- Closes the upper rear corner of a laser cutter's left housing. It comes off when the mirrors behind it are adjusted.
- Datum: machine middle (x, left negative), front face (y), floor (z).
- Opening: x = -890 to -1205. The outer surface continues a top at z = 1095 and a rear at y = 1790, joined by a 50 mm radius.
- The fixed top skin ends at y = 1560; the rear plate below ends at z = 890.
- Seats: a plate at z = 1093.5 with M4 threads at (-1016, 1575) and (-1160, 1665), and a lip at y = 1788.5 with one at x = -1047, z = 903.
- Walls: 1.5 mm sheet under both sides, at x = -890 to -891.5 (from z = 920 up) and x = -1203.5 to -1205. Their edges follow the outer surface, 1.5 mm inside it.
- A hinged cover rests one 1.5 mm edge on the top at x = -899, with about 50 N.
- Painted, indoors.
- 300 a year.

The seats lie 1.5 mm inside the outer surface, so 1.5 mm sheet finishes flush with its neighbours. I use DC01, laser-cut flat and rolled to the 50 mm outside radius; a single large bend needs no tool of its own.

The cover is one strip, 315 mm wide, with a top leg to y = 1560.5 and a rear leg down to z = 890.5. That leaves a 0.5 mm gap at both seams for paint and folding error. The sides need no flanges, because the housing's walls already stand there.

Three 4.5 mm holes take M4 screws: two on top and one at the foot of the rear leg. They hold both ends of the bend, and three screws are quick to undo. The hinged cover's edge bears only 9 mm from the inner side, close to the wall that supports the sheet. The part is powder-coated separately.

CAD program (OpenSCAD, mm):

```openscad
// Left corner cover. x = 0 is its inner side, which lies at x = -890 in the machine; y and z are the machine's.

$fn = 96;

CLEAR_4 = 4.5;
HALF_W = 1205;
DEPTH = 1790;
TOP = 1095;
SIDE_IN = 890;
CORNER_R = 50;
SKIN = 1.5;
SHELF_SCREW_Z = 903;
SEAM_Y = 1560;  // where the corner covers begin and end
COVER_FOOT = 890;
COVER_SCREWS = [[1016, 1575], [1160, 1665]];
COVER_REAR_X = 1047;

eps = 0.01;
width = HALF_W - SIDE_IN;

// Points of the bend at radius r, from angle a to angle b.
function bend(r, a, b, steps = 90) = [
    for (i = [0 : steps])
        let (t = a + (b - a) * i / steps)
        [DEPTH - CORNER_R + r * cos(t), TOP - CORNER_R + r * sin(t)]
];

// The section of the folded sheet, in y and z.
module folded() {
    foot = COVER_FOOT + 0.5;
    seam = SEAM_Y + 0.5;
    polygon(concat(
        [[DEPTH, foot]],
        bend(CORNER_R, 0, 90),
        [[seam, TOP], [seam, TOP - SKIN]],
        bend(CORNER_R - SKIN, 90, 0),
        [[DEPTH - SKIN, foot]]
    ));
}

// A screw hole that runs down through the sheet from z = 0.
module bore(d) {
    translate([0, 0, -SKIN - eps])
        cylinder(d = d, h = SKIN + 2 * eps);
}

difference() {
    translate([-width, 0, 0])
        rotate([90, 0, 90])
            linear_extrude(width)
                folded();

    for (p = COVER_SCREWS)
        translate([SIDE_IN - p[0], p[1], TOP])
            bore(CLEAR_4);

    translate([SIDE_IN - COVER_REAR_X, DEPTH, SHELF_SCREW_Z])
        rotate([-90, 0, 0])
            bore(CLEAR_4);
}
```
